A tool carriage rolls inside a steel lane on top of a boom. This part is the lane's lower flange. Measure across from the lane's middle and along from its front end.

- The lane is 4542 long and lies for good on a 20 mm boom plate, whose edge is 110 from the lane's middle.
- Two upright webs, 12 thick, stand on it with their centres 36 either side.
- Renewable wear strips, 45 wide and 5 thick, lie 78 either side. Each has 16 countersunk M6 x 16 screws, the first 70 from the front and the rest at 280 pitch, with heads 0.5 below the surface.
- Each roller presses on a strip with up to 14 kN.
- Strips are changed on site from the lane's open sides, since an upper flange closes its top later; the boom plate must not be drilled for them.
- The furnace is near: heat, dust and shocks.
- 80 a year.

Since the boom plate backs it over its whole width, this flange barely bends under the rollers. Its thickness comes from the strip screws. A 16 mm screw reaches 11.5 mm below the strip, so a 15 mm plate holds the whole thread. Holes right through it would sink the point of the 5 mm drill 1.5 mm into the boom plate. They are therefore blind: 13 mm deep at full diameter, so that the point ends at 14.5, and threaded with a bottoming tap.

It is one laser-cut S355 plate, 208 x 4542 mm, ending 6 mm inside the boom plate's edge. That ledge is for the weld along it: one of 2 mm would take only a fillet with 2 mm legs and a throat of 1.4 mm, while this one takes 5 mm legs and a throat of 3.5 mm. The plate still carries the strips, whose outer edges lie 100.5 from the middle. The 32 holes for M6 aren't cut with the outline. Welding pulls so long a plate about, and holes made beforehand would no longer meet the strips. They are drilled and tapped through the clamped strips after the flange is welded to boom plate and webs, while the lane is still open at the top.

Later strips are drilled from the ones they replace, so a worn pair can be changed without touching the flange.

CAD program (CadQuery, mm):

```python
"""Lane foot: x = 0 is the lane's middle, the front end lies at y = -3212, and z = 0 is the face on the boom plate."""

import cadquery as cq

NOSE_Y = -3212
TAIL_Y = 1330
LANE_W = 220
FLANGE_T = 15
STRIP_X = 78
STRIP_PITCH = 280
STRIP_SCREW_YS = [NOSE_Y + 70 + STRIP_PITCH * k for k in range(16)]
STRIP_HOLE_DEEP = 13  # at full diameter; the drill's point goes 1.5 deeper and isn't drawn
SIDES = (-1, 1)

STRIP_SCREWS = [(s * STRIP_X, y) for s in SIDES for y in STRIP_SCREW_YS]

foot = (
    cq.Workplane("XY", origin=(0, NOSE_Y, 0))
    # leaves a ledge for the weld to the boom plate
    .box(LANE_W - 2 * 6, TAIL_Y - NOSE_Y, FLANGE_T, centered=(True, False, False))
    .faces(">Z")
    .workplane(origin=(0, 0, FLANGE_T))
    .pushPoints(STRIP_SCREWS)
    .hole(6, STRIP_HOLE_DEEP)
)

result = foot
```
